Inside the welded underframe of a small delivery vehicle, this member joins a central keel rail to the outer side of the battery cradle. Both neighbours are steel tubes 40 mm square at the same height, with 283 mm between their facing sides. A 40 mm square post stands on the member, its middle 210 mm from the keel's face. In a 2 g bump the post presses down with up to 1.3 kN, and a quarter of the battery adds 0.26 kN at the outer end. The frame is welded and powder-coated as one piece and gets road spray from below. We need 600 a year.

As the worst case I let the keel carry everything: 1300 × 210 + 260 × 283 = 347 N·m at its face. A 40 × 40 × 2 tube has a section modulus of 3540 mm³, so the stress is 98 MPa, well inside S235.

The section matches both neighbours and the post, so all the welds run along flush faces. S235 welds to them without special care and comes as stock bar.

The piece is sawn square to 283 mm, with no end machining. Welding closes both ends, so one 5 mm hole halfway along the underside lets hot air out and water drain.

CAD program (build123d, mm):

```python
"""Outrigger. Its length runs along z, and its underside faces -Y."""

"""A sawn tube along z from 0; section is (w, h, wall). A hole is (z, wall "+X" and so on, d, through both walls, sideways offset)."""

from build123d import *

TUBE = 40
TUBE_WALL = 2
KEEL_X = 80
CRADLE_X = 403


def aim(origin, z_dir, x_dir=None):
    """A place whose z axis points along z_dir."""
    z_dir = Vector(z_dir).normalized()
    x_dir = Vector(x_dir or ((1, 0, 0) if abs(z_dir.X) < 0.9 else (0, 1, 0)))
    return Plane(origin, (x_dir - z_dir * x_dir.dot(z_dir)).normalized(), z_dir).location


def rod(d, start, end):
    """A cylinder between two points."""
    way = Vector(end) - Vector(start)
    return Solid.make_cylinder(d / 2, way.length, Plane(aim(start, way)))


SQUARE = (TUBE, TUBE, TUBE_WALL)
VENT = 5


def vent(length):
    return [(length / 2, "-Y", VENT, False)]


section = SQUARE
length = CRADLE_X - KEEL_X - TUBE
holes = vent(CRADLE_X - KEEL_X - TUBE)

w, h, wall = section
with BuildPart() as part:
    with BuildSketch():
        RectangleRounded(w, h, 1.5 * wall)
        RectangleRounded(w - 2 * wall, h - 2 * wall, 0.5 * wall, mode=Mode.SUBTRACT)
    extrude(amount=length)
    for z, side, d, through, *off in holes:
        way = Vector(*(int(side[0] + "1") * (side[1] == k) for k in "XY"))
        middle = Vector(abs(way.Y), abs(way.X)) * sum(off) + Vector(0, 0, z)
        add(rod(d, middle - way * (h + w) * through, middle + way * (h + w)), mode=Mode.SUBTRACT)

result = part.part
```
